Four of these hold the mouth of a hot vacuum chamber in a cool sheet-metal frame, one on each wall. That makes 1,200 a year.

Datum: the chamber's axis, at its rim. The wall's outer face is 129 mm away and flat for 110 mm either side of its middle. It is stainless 304, welded from folded halves, so its outside size scatters. The frame's two fixing points are 178 mm from the axis and 90 mm either side of the middle. At each, an 8 mm bush stands on this part's front face, 10.2 mm behind the rim, and an M4 screw comes through from the front. The bush slides in a slot in the frame, square to the wall, as the hot chamber grows. The nut has to be captive, since nobody can reach behind. Its spigot is 6 mm.

Worst load at one point: 65 N rearward from the door's springs, and 71 N of weight in the plane of the frame.

The wall is at 280 °C and the frame at 60 °C. One piece may pass 0.05 W/K.

Strength wants a thick, short link and heat wants a thin, long one. I use two separate arms, 20 mm wide and 3 mm thick, cut flat by laser from stainless 304. It conducts poorly and welds to the chamber.

Each arm has about 43 mm free between foot and bush. Both together pass 2 x 17 x 0.00006 / 0.043 = 0.047 W/K.

The springs bend an arm with 65 N at 55 mm from the wall: 65 x 55 / 30 = 119 MPa. The weight adds 71 x 49 / 200 = 17 MPa. Together, 136 MPa is at or over what hot 304 holds, and has to be tested. In 2 mm sheet the springs alone would give 268 MPa.

A foot 170 x 7 mm joins the arms and lies on the flat of the wall. As each wall has its own piece, a jig can set the fixing points, and no ring has to fit round an uneven weldment.

The 6.1 mm holes centre the weld nuts. After welding, the piece is passivated with the chamber.

The part in build123d (millimetres):

```python
"""Chamber collar. One of four segments: two radial arms on a narrow foot, which a jig holds against the wall for welding. Origin: on the chamber's axis, at the piece's front face, 10.2 behind the rim; z points to the rear."""

from build123d import *

CUT_PLAY = 0.1
WELD_NUT_SPIGOT = (6, 0.65)
CHAMBER = 248
WALL = 5
HALF = CHAMBER / 2 + WALL
COLLAR_FOOT, COLLAR_ARM, COLLAR_T = (170, 7), 20, 3  # a segment for each wall; their eight arms bear the door's springs, and pass 0.19 W/K to the frame
COLLAR_REACH, COLLAR_SPREAD = 178, 90
COLLAR_SCREWS = [p for a in (COLLAR_REACH, -COLLAR_REACH) for p in ((-COLLAR_SPREAD, a), (COLLAR_SPREAD, a), (a, -COLLAR_SPREAD), (a, COLLAR_SPREAD))]


def outline(*corners):
    """A face through corners (u, v) or (u, v, radius)."""
    points = [c[:2] for c in corners]
    if sum(a[0] * b[1] - b[0] * a[1] for a, b in zip(points, points[1:] + points[:1])) < 0:
        points.reverse()
    with BuildSketch() as face:
        Polygon(*points, align=None)
        for u, v, radius in (c for c in corners if len(c) == 3):
            fillet(face.vertices().sort_by_distance((u, v, 0))[0], radius)
    return face.sketch


def span(u0, u1, v0, v1):
    """A rectangle by its edges."""
    return outline((u0, v0), (u1, v0), (u1, v1), (u0, v1))


screws, (long, wide) = COLLAR_SCREWS[:2], COLLAR_FOOT
with BuildPart() as collar:
    with BuildSketch():
        add(span(-long / 2, long / 2, HALF, HALF + wide))
        for screw in screws:
            SlotCenterPoint(Vector(screw) / 2, screw, COLLAR_ARM)
        Rectangle(2 * HALF, 2 * HALF, mode=Mode.SUBTRACT)
    extrude(amount=COLLAR_T)
    with Locations(*screws):
        Hole((WELD_NUT_SPIGOT[0] + CUT_PLAY) / 2)

result = collar.part
```
